- Closes the open back of a roller latch on an oven door, keeps its springs in their pockets, and guides one end of each roller.
- Datum: midway between the latch's two M3 screws, which are 62 mm apart on an upright line.
- The latch body's back is flat, 74 mm high, and reaches 12 mm in front of that line and 9 mm behind it.
- Two rollers sit on the line, one above and one below the datum. Their 3 mm axles reach 1.2 mm past the body's back, give or take 0.2 mm of end play. Each must travel from 6.3 to 9.2 mm from the datum and stop there.
- Behind the part is the door's painted side, which the axles must not touch.
- Opening the door loads the rollers with up to 84 N (70 N from the hand, 14 N from the pane's springs), shared by four axle ends, across the line of travel.
- The axles are greased.
- 400 a year.

What is needed is a flat cover that doubles as a guide for two axles. I cut it by laser from 1.5 mm 304 sheet; bare stainless has no coating for the axles to wear through.

The thickness follows from the axles. With end play they reach up to 1.4 mm in, so at least 0.1 mm is left between their ends and the door's paint. Slots can therefore go right through, which a laser does in the same pass as the outline.

Each slot is 5.9 x 3.2 mm, centred 7.75 mm from the middle. Its ends stop a 3 mm axle at 6.3 and 9.2 mm, and its width leaves 0.2 mm to slide. A load of 84 N puts 21 N on each axle end. The round axle meets the slot's flat side along a line, at worst 1 mm long, and beds in until the contact is wide enough. At 304's yield point of about 210 MPa that takes a width of 21 / (210 × 1) = 0.1 mm, which a 3 mm axle reaches 0.1² / (4 × 3) = 0.0008 mm deep, so the slot holds.

The outline, 21 x 74 mm, matches the body's back. Two 3.4 mm holes pass the M3 screws.

The part in CadQuery (millimetres):

```python
"""Latch base."""

import cadquery as cq

PLATE = 1.5
CLEAR_M3 = 3.4
LATCH_W = 21
LATCH_OFF = -1.5
LATCH_R = 2
EARS = 74
EAR_PITCH = 62
ROLLER_Y = 6.8
ROLLER_IN = 0.5
ROLLER_OUT = 2.4
AXLE_D = 3
AXLE_SLOT = (AXLE_D + ROLLER_IN + ROLLER_OUT, AXLE_D + 0.2)
AXLE_SLOTS = [(0, s * (ROLLER_Y + (ROLLER_OUT - ROLLER_IN) / 2)) for s in (-1, 1)]
EAR_HOLES = [(0, s * EAR_PITCH / 2) for s in (-1, 1)]

base = (
    cq.Workplane("XY")
    .moveTo(LATCH_OFF, 0)
    .rect(LATCH_W, EARS)
    .extrude(PLATE)
    .edges("|Z")
    .fillet(LATCH_R)
)

# The slots that guide the two rollers and end their travel.
base = base.cut(
    cq.Workplane("XY").pushPoints(AXLE_SLOTS).slot2D(*AXLE_SLOT, angle=90).extrude(PLATE)
)

# Holes through the sheet
base = base.cut(
    cq.Workplane("XY").pushPoints(EAR_HOLES).circle(CLEAR_M3 / 2).extrude(PLATE)
)

result = base
```
